- Stops a height screw from rising out of the column in which it turns. The screw moves the arm's head of a bench gauge up and down.
- Datum: the column's top face, 40 mm diameter with a 20.2 mm bore; the ring between may be tapped.
- Screw: a 20 mm collar turns in the bore and ends 0.3 mm below the datum. Above it a 12 mm neck runs up to 9 mm above the datum, followed by a 20 mm thread.
- Room: a sleeve of 41 mm bore slides down around the column, and the nut in it comes down to 8 mm above the datum.
- Load: if someone cranks down with the head still clamped, 150 N at 23 mm radius drives the screw upward. With a thread friction of 0.15 that is 3450 N mm / 2.06 mm = 1.7 kN.
- Greased screw, copper dust in the air.
- Quantity: 60 a year.

A closed ring can't reach the 12 mm neck, because the thread above it is 20 mm. The keeper is therefore a fork that slides in from the side. It is a flat piece, laser-cut from 4 mm stainless 304 sheet, which needs no coating.

- The fork's opening is 12.5 mm, so it clears the neck by 0.25 mm a side and still covers the rim of the 20 mm collar.
- The outside is 39 mm, which leaves 1 mm all round to the sleeve.
- Two M4 screws stand 14 mm either side of the axis, within the column's wall. Each takes half of 1.7 kN: 850 N / 8.8 mm² = 97 MPa.
- Between collar and screw the plate bends over some 6 mm. If only 20 mm of its width carried this, it would see 850 x 6 / 53 mm³, about 96 MPa, half of what 304 stands.
- With button heads the stack is 6.2 mm high, under the nut's 8.

The part in build123d (millimetres):

```python
"""Screw keeper. Forks over the height screw's neck and holds its collar in the column."""

from build123d import *

X = Vector(1, 0, 0)
Z = Vector(0, 0, 1)
SCREW_NECK_D = 12
KEEPER_D = 39
KEEPER_T = 4
KEEPER_SCREW_R = 14
CLEAR = {3: 3.4, 4: 4.5, 5: 5.5, 6: 6.6, 8: 9}
ON_BASE = (Align.CENTER, Align.CENTER, Align.MIN)


def facing(point, way, across=None):
    """The place at point whose z is way and whose x is across."""
    return Plane(origin=point, x_dir=across, z_dir=way).location


def both_ways(size):
    return (-size / 2, size / 2)


def boss(point, way, diameter, length, mode=Mode.ADD):
    with Locations(facing(point, way)):
        Cylinder(diameter / 2, length, align=ON_BASE, mode=mode)


def bore(point, way, diameter, depth):
    boss(point, way, diameter, depth, Mode.SUBTRACT)


def slot(point, way, along, travel, width, depth, mode=Mode.SUBTRACT):
    with BuildSketch(Plane(origin=point, x_dir=along, z_dir=way), mode=Mode.PRIVATE) as sketch:
        SlotCenterToCenter(travel, width)
    extrude(sketch.sketch, depth, dir=way, mode=mode)


with BuildPart() as keeper:
    boss((0, 0, 0), Z, KEEPER_D, KEEPER_T)
    slot((KEEPER_D / 2, 0, 0), Z, X, KEEPER_D, SCREW_NECK_D + 0.5, KEEPER_T)
    for y in both_ways(2 * KEEPER_SCREW_R):
        bore((0, y, 0), Z, CLEAR[4], KEEPER_T)

result = keeper.part
```
